A lead screw beside a telescopic slide pushes the slide's moving plate through this bracket. Datum: the plate's top, directly over the screw; y runs along the screw, from the nut's flange.

- Screw axis at z -31. Brass nut: 10 mm body, 25 mm flange, two M3 threads at x ±9.
- Plate: edge at x -31, two M4 threads at x -37, y 16 and 34.
- The screw and nut are already in place when the bracket goes on, from above.
- Push: 150 N, 200 N at peak, both ways.
- Neighbours it slides past: an arm's edge at x -17 below z -36, a tray's floor at z -46, its wall at x 25 and its shelf at z 9 from x -15 outward, with screw tips down to z 7, carriages beyond x -45, and another plate 16 mm above.
- Indoors, slightly damp. One per dock, 60 docks a year.

Coming from above over a fitted screw means the bracket must be open at the bottom. Its hanging leg is therefore a fork, with a 10.5 mm slot for the 10 mm nut body and an M3 hole on either side.

One folded piece of 3 mm steel does the job. The leg is 30 mm wide, which leaves 2 mm to the arm's edge, and ends at z -44, 2 mm above the tray. The top leg widens sideways to x -43 to reach the plate's two M4 threads, and stops 2 mm short of the carriages.

At 200 N the leg bends most where the fold begins, 27 mm above the axis: 200 x 27 / (30 x 3² / 6) = 120 MPa, about half the yield of S235. In 2 mm sheet it would be 270 MPa and fail. Laser cutting and one fold need no tool of their own, and zinc plating covers the damp.

The model, in build123d:

```python
"""Nut bracket right."""

from build123d import *

GUIDE_MINI = (15, 10, 16, 32, 60, 25, 25, 3, 3, 40)
STAGE_T = 10
STAGE_PITCH = STAGE_T + GUIDE_MINI[2]
STEPPER_X = 61
STEPPER_NUT = (10, 15, 25, 4, 18)  # body, length, flange, its thickness, between screws
BRACKET_T = 3
Y = Vector(0, 1, 0)
Z = Vector(0, 0, 1)
BOTH = (1, -1)
ON = (Align.CENTER, Align.CENTER, Align.MIN)
CLEAR = {3: 3.4, 4: 4.5, 5: 5.5, 6: 6.6, 8: 9}  # ISO 273 clearance holes


def block(xs, ys, zs, mode=Mode.ADD):
    """A box between two x, two y and two z."""
    with Locations((sum(xs) / 2, sum(ys) / 2, sum(zs) / 2)):
        Box(abs(xs[1] - xs[0]), abs(ys[1] - ys[0]), abs(zs[1] - zs[0]), mode=mode)


def pins(points, d, length, way=Z, mode=Mode.ADD):
    """Round bosses that stand on the points."""
    with Locations(*[Plane(Vector(p), z_dir=way) for p in points]):
        Cylinder(d / 2, length, align=ON, mode=mode)


def holes(points, d, depth, face=Z):
    """Holes from points on a face that looks toward `face`."""
    pins(points, d, depth, -face, Mode.SUBTRACT)


def bend_radius(t):
    return t if t < 3 else t + 1


def folded(points, t):
    """Section of a folded sheet: the points are the corners of one face, and the metal lies to their left."""
    face = [Vector(p) for p in points]
    left = [Z.cross(b - a).normalized() for a, b in zip(face, face[1:])]
    back = [p + (m + n) * (t / (1 + m.dot(n))) for p, m, n in zip(face, left[:1] + left, left + left[-1:])]
    with BuildSketch() as section:
        Polygon(*[(p.X, p.Y) for p in face + back[::-1]], align=None)
        for k in range(1, len(face) - 1):
            outer, inner = (face[k], back[k]) if left[k - 1].cross(left[k]).Z > 0 else (back[k], face[k])
            fillet(section.vertices().sort_by_distance(inner)[0], bend_radius(t))
            fillet(section.vertices().sort_by_distance(outer)[0], bend_radius(t) + t)
    return section.sketch


NUT_FOOT_HOLES = (16, 34)
NUT_FOOT_X = 24
side = 1

axis, foot = -STAGE_PITCH - STAGE_T / 2, side * (NUT_FOOT_X - STEPPER_X)
with BuildPart() as bracket:
    extrude(Plane.YZ * folded([(42, BRACKET_T), (0, BRACKET_T), (0, axis - 13)], BRACKET_T), amount=15, both=True)
    block((foot - side * 6, 0), (10, 42), (0, BRACKET_T))
    with BuildSketch(Plane.XZ):  # forked, to drop over the nut
        SlotCenterPoint((0, axis - 13), (0, axis), STEPPER_NUT[0] + 0.5)
    extrude(amount=-BRACKET_T, mode=Mode.SUBTRACT)
    holes([(s * STEPPER_NUT[4] / 2, 0, axis) for s in BOTH], CLEAR[3], BRACKET_T, -Y)
    holes([(foot, u, BRACKET_T) for u in NUT_FOOT_HOLES], CLEAR[4], BRACKET_T)

result = bracket.part
```
